Instrument fitters clamp a plastic liquid coupling in a panel from behind, and this part does the clamping. Distances are from its face on the panel.
- Coupling thread: 1/2-24, moulded at 12.6 mm outside on an 11.3 mm core, with one flat along it.
- The coupling's rear end, 11.5 mm in diameter, must pass through first.
- Panel: 1.3 to 7.4 mm thick, may be plastic; its hole is up to 12.95 mm. On a 7.4 mm panel full thread ends 4.35 mm behind the face.
- Tool: 5/8 inch spanner, 700 N mm, giving about 230 N of clamp.
- Room: 21 mm across.
- Either face may go against the panel.
- Dry indoor air, wiped with 70% ethanol, 0 to 49 °C.
- Quantity: 50,000 a year.

A 5/8 inch hexagon is a stock bar size, so the nut is turned from brass C360 bar, which cuts cleanly, then tumbled and nickel-plated against wiping and handling. It measures 18.3 mm over the corners, inside the 21 mm.

The bore is 11.75 mm. It clears the coupling's rear by 0.125 mm a side and still overlaps the 12.6 mm thread by 0.42 mm a side. The nut's own thread is cut to 12.8 mm, 0.1 over size, to leave room for plating and for scatter in the moulded thread.

At 5.1 mm thick, less 0.775 mm of countersink at the rear, the nut's own full thread ends 4.325 mm from the panel, so it just stays on the coupling's full thread with the thickest panel. Both faces are alike, with 30° chamfers on the corners and a 13.3 mm countersink, so it cannot go on the wrong way round. The ring that bears on the panel is π/4 × (15.875² − 13.3²) = 59 mm², and 230 N on it is 3.9 MPa, low enough for a plastic panel.

The part in build123d (millimetres):

```python
"""Panel nut: z = 0 is its rear face, and the panel is at z = NUT_T. CREST_Z and NUT_AT are places from the coupling's flange."""

from math import ceil, cos, radians, tan
from build123d import *

INCH = 25.4
THREAD_D, THREAD_PITCH = 12.7, INCH / 24  # 1/2-24 UNS, for a panel of 1.3 to 7.4
THREAD_PLAY = 0.1  # the body's thread is under size by this, and the nut's over, for moulding scatter and plating
CREST_Z = -13.3
NUT_AF, NUT_T, NUT_CHAMFER, NUT_BORE_D, NUT_SINK_D = 15.875, 5.1, 30, 11.75, 13.3
NUT_CORNERS = NUT_AF / cos(radians(30))
NUT_AT = -11.7


def profile(*corners):
    """Half section about z, from corners (diameter, z) or (diameter, z, radius)."""
    with BuildSketch(Plane.XZ) as section:
        Polygon(*[(d / 2, z) for d, z, *_ in corners], align=None)
        for d, z, *radius in corners:
            if radius:
                fillet(section.vertices().sort_by_distance((d / 2, z))[0], *radius)
    return section.sketch


def thread_turns(major_d, start, end):
    """The 60 degree ridge of the panel thread, turn by turn, from a crest on +x at start until it is past end."""
    depth, crest = THREAD_PITCH * 2 / 3, THREAD_PITCH / 16
    foot = crest + depth * tan(radians(30))
    with BuildPart() as turn:
        with BuildLine():
            Helix(THREAD_PITCH, THREAD_PITCH, major_d / 2)
        sweep(profile((major_d - 2 * depth, -foot), (major_d, -crest), (major_d, crest), (major_d - 2 * depth, foot)), is_frenet=True)
    return [Pos(0, 0, start + k * THREAD_PITCH) * turn.part for k in range(ceil((end + foot - start) / THREAD_PITCH))]


drop = (NUT_CORNERS - NUT_AF) / 2 * tan(radians(NUT_CHAMFER))
sink = (NUT_SINK_D - NUT_BORE_D) / 2
with BuildPart() as nut:
    with BuildSketch():
        RegularPolygon(NUT_AF / 2, 6, major_radius=False)
    extrude(amount=NUT_T)
    # Chamfered corners, countersunk bore and thread
    revolve(profile((NUT_SINK_D, 0), (NUT_AF, 0), (NUT_CORNERS, drop), (NUT_CORNERS, NUT_T - drop), (NUT_AF, NUT_T),
                    (NUT_SINK_D, NUT_T), (NUT_BORE_D, NUT_T - sink), (NUT_BORE_D, sink)), Axis.Z, mode=Mode.INTERSECT)
    add(thread_turns(THREAD_D + THREAD_PLAY, CREST_Z - NUT_AT, NUT_T), mode=Mode.SUBTRACT)

result = nut.part
```
